- At the heel of each fork of a stacker's carriage, on the mast side of its upright plate, two ribs receive the fork's bending moment, 2.9 kN·m in all. One side plate of the carriage must take it over. This part links them across the top of a fixed support leg.
- Datum: the fork's centre line, the ground, and the front face of the carriage plate, which the part also joins.
- Ribs: 81 to 100 mm either side of the centre line, ending 80.2 mm above the ground.
- Side plate: 7 to 23 mm inboard of the centre line; it rests on the part at 131 mm height and also meets its front.
- Leg: top at 78 mm. Chassis floor: begins 48 mm in front of the datum face, and inboard 106 mm from the centre line.
- A 4 mm cable in a rubber bush drops through, 12 mm from the datum face and 77 mm inboard.
- 200 a year.

The ribs stand on both sides of the side plate, so the moment reaches it as a twist along this part, roughly 1.5 kN·m from each end. A solid bar is stiff in twist and needs only sawing, so I use S355 flat bar of 44.45 × 50.8 mm.

Its height fills the room between rib tops and side plate, and it clears the leg by 2 mm. Its depth stops 3.5 mm short of the chassis floor. At 202 mm long it covers both ribs and passes the inboard floor edge with 5 mm to spare.

In the full section the twist gives about 1.47 million / (0.215 × 50.8 × 44.45²) = 68 MPa of shear.

The cable and its bush need a 12 mm hole, drilled from top to bottom. Its middle lies between a rib and the side plate, so the stress there is higher, and that section should be tested.

CAD program (CadQuery, mm):

```python
"""Heel bar. Leads the fork's moment from its two ribs over the support leg into the side plate; x points forward from the carriage plate's front face, z outboard from the fork's centre line, and y = 0 lies at half the bar's height, 105.6 above the ground."""

import cadquery as cq

T8 = 7.94
T19 = 19.05
CABLE_HOLE = 12
FORK_Y = 250
FORK_W = 180
CONDUIT_D = 9.525
CONDUIT_Y = FORK_Y - FORK_W / 2 + T8 + CONDUIT_D / 2
HEEL_BAR, HEEL_BAR_L, CONDUIT_WAY_X = (44.45, 50.8), 202, T19 + 12  # bridges the support leg behind each fork, and backs the fork's top

bar = (
    cq.Workplane("XZ")
    .box(HEEL_BAR[0], HEEL_BAR_L, HEEL_BAR[1], centered=(False, True, True))
    .moveTo(CONDUIT_WAY_X - T19, CONDUIT_Y - FORK_Y)
    .circle(CABLE_HOLE / 2)
    .extrude(HEEL_BAR[1], both=True, combine="cut")
)

result = bar
```
